A sweeper's dust bin, 13.5 kg when full, rests on a rail at each side and is pulled out to the rear. I need that rail. As the bin comes out, it must sink nearly level by 16 mm onto its own castors, and ride back up when pushed in.

Measure from the front one of two M5 studs, which stand level, 31 mm above the floor and 52 mm apart. The bin is polyethylene. Its front ledge rests at a height of 60 mm, from 19 ahead to 76 behind. From there to 162 behind, it rests on the roof of a tunnel, 22 mm wide and 43 above the floor. Its centre of mass is about 93 behind. The bracket under the rail has its floor at a height of 19 mm. No grease, plenty of grit. 800 a year.

The bin has two resting heights, so the rail has two flats, at 60 and 43 mm. Behind each is a ramp that falls 17 mm over 50 mm. Both ends of the bin can therefore sink together, 1 mm more than the castors need.

The rear flat runs to 104 mm behind the front stud, or about 101 after its rounded edge. That is only 8 mm beyond the bin's centre of mass, so debris heaped at the tail could tip it. Once pulled out by 8 mm the bin is tail-heavy anyway, and the user's hand must steady it.

Acetal slides on polyethylene without grease. The shape is flat, so it is milled from 12 mm plate, which leaves 5 mm on each side in the tunnel. It must not be laser-cut: acetal that thick melts at the edge, burns easily and gives off formaldehyde.

As the bin comes out, half its weight, 66 N, ends up near the foot of the rear ramp, about 100 mm beyond the rear stud. At that stud the section is 22 mm deep, less the hole, and sees only 7 MPa. The holes are 7 mm for M5 studs, so each rail can be shifted by 1 mm to level the bin.

The part in OpenSCAD (millimetres):

```openscad
// Bin rail. Drawn in x (to the rear) and z (up, the sketch's y); the front stud is at x = 502, the floor at z = 0.
// Its flats lie before and behind the bin's centre of mass; its ramps let the bin down level onto its castors.

$fn = 96;

BIN_DROP = 16;
GUIDE_SCREWS = [[502, 31], [554, 31]];
RAIL_T = 12;
RAIL_HOLE = 7;
RAIL_X = 487;
RAIL_LOW = 21;
RAIL_FLATS = [505, 606];  // each rail has two flats that end at these x, and a ramp behind each
RAIL_RAMP = 50;
RAIL_STEP = BIN_DROP + 1;

LEDGE_LOW = 60;
eps = 0.1;

function unit(v) = v / norm(v);

// The points of the arc that rounds corner p, between its neighbours a and b.
function corner_arc(a, p, b, r) =
    let (
        back = unit(a - p),
        on = unit(b - p),
        half = acos(back * on) / 2,
        centre = p + unit(back + on) * r / sin(half),
        start = p + back * r / tan(half) - centre,
        from = atan2(start[1], start[0]),
        sweep = sign(cross(on, back)) * (180 - 2 * half),
        steps = ceil(abs(sweep) * $fn / 360)
    )
    [for (i = [0 : steps]) centre + r * [cos(from + sweep * i / steps), sin(from + sweep * i / steps)]];

// A face from corners [x, y, radius], counterclockwise.
module rounded(corners) {
    n = len(corners);
    spots = [for (c = corners) [c[0], c[1]]];
    polygon([
        for (k = [0 : n - 1])
            each corner_arc(spots[(k + n - 1) % n], spots[k], spots[(k + 1) % n], corners[k][2])
    ]);
}

// Round holes through the rail.
module punch(d, spots) {
    for (s = spots)
        translate([s[0], s[1], -eps])
            cylinder(d = d, h = RAIL_T + 2 * eps);
}

module rail() {
    first = RAIL_FLATS[0];
    second = RAIL_FLATS[1];
    top = LEDGE_LOW;

    difference() {
        linear_extrude(height = RAIL_T)
            rounded([
                [RAIL_X, RAIL_LOW, 2],
                [second + RAIL_RAMP, RAIL_LOW, 2],
                [second + RAIL_RAMP, top - 2 * RAIL_STEP, 2],
                [second, top - RAIL_STEP, 20],
                [first + RAIL_RAMP, top - RAIL_STEP, 20],
                [first, top, 20],
                [RAIL_X, top, 3]
            ]);
        punch(RAIL_HOLE, GUIDE_SCREWS);
    }
}

rail();
```
